- Middle section of a micro servo's case, z 9.0 to 15.2. Datum: servo underside, middle of the case. Outline 8 × 23.5 mm, R1 corners.
- Cover above: centre it by its room, 7.2 wide, round ends about y −6.3 and 5.85.
- Base below: pocket 7.1 wide, ending at y 10.4, R2.5 corners. A 2 mm foam pad at y 1.6 stands on z 7.0; squeeze it 30%.
- M1.2 screws pass at x ±3, y ±10.75.
- Motor: 7 mm can with a 2.98 mm pilot, 0.25 mm high, y −7.3, face z 12.7; enters from below wearing a 2.87 mm pinion.
- Gear pins: 1.02 mm feet, y −2.95 and 1.35, from z 11.3; up to 45 N sideways. Wheels 6.9 across, above z 13.1.
- Bearing 6 × 2.3, y 5.85, top z 13.7; 51 N.
- Output gear rests at z 17.3, y 5.85. Its 2 mm shaft, 2.7 mm across the fillet under the gear, runs down through the bearing into the sensor.
- Sensor 6.4 square, R1.3 corners, top z 11.3, y 5.85.
- Light, decorative; 5,000 yearly.

Motor, pins, bearing and sensor must line up, so they share one piece of 6061-T6, milled from both sides and anodised. The motor's 7.03 mm bore leaves walls of 0.48 mm, too thin to cast reliably.

A deck at z 13.0 separates gears from motor. Above the motor it is 0.3 mm thick, with a 3 mm hole that lets the pinion through and centres the motor's pilot. The pins press into 1 mm holes, 1.7 mm deep.

Two half-round spigots centre the cover with 0.03 mm of play. The rear one rises to z 17.1 and carries a 0.2 mm half ring, on which the output gear stands.

Below, a rib and an end bar, 0.6 mm high, centre the base. The rib's face at z 8.4 squeezes the foam from 2 to 1.4 mm. The sensor's pocket is 6.5 mm square. The bearing goes in through it, to a seat relieved in the middle so that only the outer ring bears. A further pocket between motor and rib saves weight.

CAD program (build123d, mm):

```python
"""Middle case."""

from build123d import *

CASE_L, CASE_W, CORNER_R = 23.5, 8, 1
LOWER_SEAM_Z = 9
UPPER_SEAM_Z = 15.2
SEAM_BREAK, EDGE_BREAK = 0.1, 0.1
SCREW_HOLE_D = 1.3
SCREW_SPOTS = [(sx * (CASE_W / 2 - CORNER_R), sy * (CASE_L / 2 - CORNER_R)) for sy in (-1, 1) for sx in (-1, 1)]
FACES = (0.5, 0.5, 0.7, 1.6, 2.6)
OUTPUT_Y, MOTOR_CENTRES, PIN_CENTRES, OUTPUT_CENTRES = 5.85, 4.35, 4.3, 4.5
REAR_PIN_Y = OUTPUT_Y - OUTPUT_CENTRES
FRONT_PIN_Y = REAR_PIN_Y - PIN_CENTRES
MOTOR_Y = FRONT_PIN_Y - MOTOR_CENTRES
DECK_Z, LEVEL_GAP, END_PLAY = 13, 0.2, 0.1
LEVELS = [DECK_Z + LEVEL_GAP * (k + 1) + sum(FACES[:k]) for k in range(5)]  # underside of each wheel, and of the output gear
PIN_HOLE_D = 1
PIN_DEPTH = 1.7
LOWER_BEARING = (2, 6, 2.3)
BOND_GAP = 0.02
LOWER_SEAT_D = LOWER_BEARING[1] + BOND_GAP
LOWER_SEAT_TOP_Z = LEVELS[1] - LEVEL_GAP
LOWER_BEARING_Z = LOWER_SEAT_TOP_Z - LOWER_BEARING[2]
MOTOR_FACE_Z = 12.7
POT_R = 1.3
POT_TOP_Z = LOWER_BEARING_Z - END_PLAY
GEAR_ROOM_W, ROOM_W = 7.2, 7.1  # walls of 0.4 beside the wheels, and in the base 0.45 beside its pocket
GEAR_ROOM_FRONT_Y = -6.3
LOWER_RELIEF_D = 4.4
RING_RELIEF_H = 0.1
SPIGOT_H, SPIGOT_PLAY = 0.6, 0.03
LEAD_IN = 0.3
THIN_LEAD_IN = 0.15
THRUST_D, THRUST_H = 5.2, 0.2  # the output gear stands on this half ring, so no push on the spline reaches the balls
TRAY_MOTOR_W = 3.8
MOTOR_BORE_D, PILOT_HOLE_D, SHAFT_HOLE_D = 7.03, 3, 3
POT_POCKET_W, RIB_W, FRONT_POCKET_Y, FRONT_POCKET_Z = 6.5, 2, -3, 10.7
RIB_Y, BAR_Y = OUTPUT_Y - POT_POCKET_W / 2, OUTPUT_Y + POT_POCKET_W / 2  # the walls before and behind the potentiometer
BOARD_ROOM_END_Y = 10.4
BOARD_ROOM_R = 2.5
UP = (Align.CENTER, Align.CENTER, Align.MIN)


def level(z):
    return Plane.XY.offset(z)


def case_outline():
    with BuildSketch() as outline:
        RectangleRounded(CASE_W, CASE_L, CORNER_R)
    return outline.sketch


def oval(front_y, rear_y, width):
    """A round-ended room between two centres on the mid-plane."""
    with BuildSketch() as room:
        with Locations((0, (front_y + rear_y) / 2)):
            SlotCenterToCenter(rear_y - front_y, width, rotation=90)
    return room.sketch


def tray_outline():
    """The deck is sunk under the wheels and the motor pinion."""
    with BuildSketch() as tray:
        add(oval(FRONT_PIN_Y, REAR_PIN_Y, GEAR_ROOM_W))
        add(oval(MOTOR_Y, FRONT_PIN_Y, TRAY_MOTOR_W))
    return tray.sketch


def board_room(inset=0.0):
    """The bottom case's pocket, round about the motor and squarer at the rear end."""
    with BuildSketch() as room:
        with Locations((0, MOTOR_Y)):
            Rectangle(ROOM_W - 2 * inset, BOARD_ROOM_END_Y - inset - MOTOR_Y, align=(Align.CENTER, Align.MIN))
        fillet(room.vertices().group_by(Axis.Y)[-1], BOARD_ROOM_R - inset)
        with Locations((0, MOTOR_Y)):
            Circle(ROOM_W / 2 - inset)
    return room.sketch


def lower_spigots():
    """A rib and an end bar that centre the middle case in the bottom case's pocket."""
    with BuildSketch() as pads:
        with Locations((0, RIB_Y)):
            Rectangle(CASE_W, RIB_W, align=(Align.CENTER, Align.MAX))
        with Locations((0, BAR_Y)):
            Rectangle(CASE_W, RIB_W, align=(Align.CENTER, Align.MIN))
        add(board_room(SPIGOT_PLAY), mode=Mode.INTERSECT)
    return pads.sketch


with BuildPart() as case:
    with BuildSketch(level(LOWER_SEAM_Z)):
        add(case_outline())
    extrude(amount=UPPER_SEAM_Z - LOWER_SEAM_Z)
    chamfer(case.edges().filter_by(Plane.XY), SEAM_BREAK)
    # Two half-round spigots centre the top case; the tall rear one carries the output gear's thrust face
    for y, top, way in ((GEAR_ROOM_FRONT_Y, UPPER_SEAM_Z + SPIGOT_H, 180), (OUTPUT_Y, LEVELS[4] - THRUST_H, 0)):
        with Locations((0, y, UPPER_SEAM_Z)):
            Cylinder(GEAR_ROOM_W / 2 - SPIGOT_PLAY, top - UPPER_SEAM_Z, 180, (0, 0, way), align=None)
        chamfer(case.edges().group_by(Axis.Z)[-1].filter_by(GeomType.CIRCLE), LEAD_IN)
    with Locations((0, OUTPUT_Y, LEVELS[4] - THRUST_H)):
        Cylinder(THRUST_D / 2, THRUST_H, 180, align=None)
    with BuildSketch(level(LOWER_SEAM_Z)):
        add(lower_spigots())
    extrude(amount=-SPIGOT_H)
    chamfer(case.edges().group_by(Axis.Z)[0], LEAD_IN)
    # Gear deck with the shaft hole, the motor's pilot and the pin seats
    with BuildSketch(level(DECK_Z)):
        add(tray_outline())
    extrude(amount=LEVELS[4] - DECK_Z, mode=Mode.SUBTRACT)
    for y, d in ((OUTPUT_Y, SHAFT_HOLE_D), (MOTOR_Y, PILOT_HOLE_D)):
        with Locations((0, y, LEVELS[4])):
            Hole(d / 2)
    with Locations((0, FRONT_PIN_Y, DECK_Z), (0, REAR_PIN_Y, DECK_Z)):
        CounterSinkHole(PIN_HOLE_D / 2, PIN_HOLE_D / 2 + EDGE_BREAK, PIN_DEPTH, 90)
    # From below: the potentiometer's pocket with a lead-in at each side, and a pocket that saves weight
    for front_y, rear_y, top in ((RIB_Y, BAR_Y, POT_TOP_Z), (FRONT_POCKET_Y, RIB_Y - RIB_W, FRONT_POCKET_Z)):
        with BuildSketch(level(top)):
            with Locations((0, front_y)):
                RectangleRounded(POT_POCKET_W, rear_y - front_y, POT_R, align=(Align.CENTER, Align.MIN))
        extrude(amount=-top, mode=Mode.SUBTRACT)
    with BuildSketch(level(LOWER_SEAM_Z)):
        with Locations((0, OUTPUT_Y)):
            RectangleRounded(POT_POCKET_W + 2 * LEAD_IN, POT_POCKET_W - 2 * POT_R + 4 * LEAD_IN, 2 * LEAD_IN)
    extrude(amount=1.5 * LEAD_IN, taper=45, mode=Mode.SUBTRACT)
    # Motor bore and bearing seat, from below
    for y, d, mouth, top in ((MOTOR_Y, MOTOR_BORE_D, LOWER_SEAM_Z, MOTOR_FACE_Z), (OUTPUT_Y, LOWER_SEAT_D, POT_TOP_Z, LOWER_SEAT_TOP_Z)):
        with Locations((0, y, mouth)):
            Cylinder(d / 2, top - mouth, align=UP, mode=Mode.SUBTRACT)
            Cone(d / 2 + THIN_LEAD_IN, d / 2, THIN_LEAD_IN, align=UP, mode=Mode.SUBTRACT)
    with Locations((0, OUTPUT_Y, LOWER_SEAT_TOP_Z)):
        Cylinder(LOWER_RELIEF_D / 2, RING_RELIEF_H, align=UP, mode=Mode.SUBTRACT)
    with Locations(level(UPPER_SEAM_Z)), Locations(*SCREW_SPOTS):
        Hole(SCREW_HOLE_D / 2)

result = case.part
```
